Design the base that holds a tilting camera steady on an underwater vehicle's plastic deck. Take the point where the tilt axis crosses the centreline as origin, x aft, y to starboard, in mm.

The deck's top is 85 below the axis and the tilt unit's underside 65 below. The deck is 20 thick. The unit covers x -36 to 50 and y -62 to -122, and takes M6 screws from below at (-22, -82), (22, -82) and (22, -110). The deck has 16 mm holes there for their heads. Two thruster pylons hang under the deck, with M8 screws coming down through your part at (-11, ±140) and (-54, ±108). The deck has two more M6 holes at (215, ±45). Camera and lamps swing through the deck: keep y ±52 clear from the front back to x 190.

The camera group weighs 5.5 kg and sees 3 g at launch. Each thruster pushes with 226 N, 155 below the deck's underside. It lives in sea water, and needs a seat for a 40 mm zinc anode on an M6 screw. Yearly need: 12.

The deck is soft, so the camera should be tied to the pylons rather than to plastic. A 20 mm plate of 6061 fills the height between deck and tilt unit. It is routed in one outline and hard anodised. Only the anode's seat is left bare, for the coating would insulate the zinc from the plate.

The shape is a horseshoe. Its slot is 116 wide, open at the front, and ends 195 behind the axis. A 40 mm bridge joins the two arms there, and carries the two M6 threads to the deck and a blind M6 thread for the anode. Each arm widens to y 154 beside the pylon screws, so the metal surrounds them, and carries the tilt unit's footprint out to y 122. Both arms are alike, though only one carries the unit.

A thruster's 226 N acts 175 mm below the bed and gives 40 N m there, which the M8 screws carry through the deck that they clamp between bed and pylon. The edges round both faces are broken by 0.3, because hands and leads touch them.

CAD program (CadQuery, mm):

```python
"""Camera bed. Its underside, on the deck, is z = 0. The tilt axis crosses the centreline at x = -445, 85 above that."""

import math

import cadquery as cq

SIDES = (-1, 1)  # port, starboard

PITCH = {2.5: 0.45, 3: 0.5, 4: 0.7, 5: 0.8, 6: 1, 8: 1.25, 10: 1.5, 12: 1.75, 16: 2, 20: 2.5}
CLEAR = {2.5: 2.9, 3: 3.4, 4: 4.5, 5: 5.5, 6: 6.6, 8: 9, 10: 11, 20: 21}
EDGE_BREAK = 0.3  # on cut edges that a hand or a lead meets
ANODE_DEPTH = 9.5
CAMERA_SLOT_Y = 58
CAMERA_SLOT_X = -250
VECTOR_ANGLE, THRUSTER_X, THRUSTER_Y = 36, 352, 215
CLAMP_Z = -105
PYLON_RAKE = 50
TILT_X = -445
YOKE_HALF = 60
BED_T, BED_NOSE, BED_AFT, BED_Y, BED_CASE_Y, BED_EAR_Y = 20, -515, -210, 100, 122, 154
BED_BRIDGE_X = (CAMERA_SLOT_X + BED_AFT) / 2
CASE_X = (-36, 50)
CASE_BOLTS = [(-22, 20), (22, 20), (22, 48)]  # aft of the tilt axis, and to port of the yoke

angle = math.radians(VECTOR_ANGLE)
BED_PYLON_BOLTS = [
    (-THRUSTER_X + reach * math.cos(angle), side * (THRUSTER_Y + reach * math.sin(angle)))
    for side in SIDES
    for reach in (CLAMP_Z - PYLON_RAKE - 27, CLAMP_Z - PYLON_RAKE + 27)
]
BED_TILT_BOLTS = [(TILT_X + x, -YOKE_HALF - 2 - z) for x, z in CASE_BOLTS]
BED_BRIDGE_BOLTS, BED_ANODE = [(BED_BRIDGE_X, side * 45) for side in SIDES], (BED_BRIDGE_X, 0)


def tapped_holes(plate, places, d, depth):
    """Blind threads, with the pilot 2.5 pitches deeper."""
    plate = plate.pushPoints(places).hole(d, depth)
    return plate.pushPoints(places).hole(d - PITCH[d], depth + 2.5 * PITCH[d])


case_aft = TILT_X + CASE_X[1]
# Corners (x, y) and the radius that rounds each
half = [
    (CAMERA_SLOT_X, CAMERA_SLOT_Y, 20),
    (BED_NOSE, CAMERA_SLOT_Y, 10),
    (BED_NOSE, BED_CASE_Y - 4, 14),
    (TILT_X - 20, BED_EAR_Y, 14),
    (TILT_X + 4, BED_EAR_Y, 12),
    (TILT_X + 24, BED_CASE_Y, 14),
    (case_aft, BED_CASE_Y, 10),
    (case_aft + 22, BED_Y, 20),
    (BED_AFT, BED_Y, 30),
]
corners = half + [(x, -y, r) for x, y, r in reversed(half)]

bed = cq.Workplane("XY").polyline([(x, y) for x, y, r in corners]).close().extrude(BED_T)
for x, y, r in corners:
    bed = bed.edges("|Z").edges(cq.selectors.NearestToPointSelector((x, y, BED_T / 2))).fillet(r)

# All round the top and the underside
bed = bed.faces("<Z or >Z").edges().chamfer(EDGE_BREAK)

bed = (
    bed.faces(">Z")
    .workplane(origin=(0, 0, BED_T))
    .pushPoints(BED_PYLON_BOLTS)
    .hole(CLEAR[8])
    .pushPoints(BED_TILT_BOLTS)
    .hole(CLEAR[6])
    .pushPoints(BED_BRIDGE_BOLTS)
    .hole(6)
)
bed = tapped_holes(bed, [BED_ANODE], 6, ANODE_DEPTH)

result = bed
```
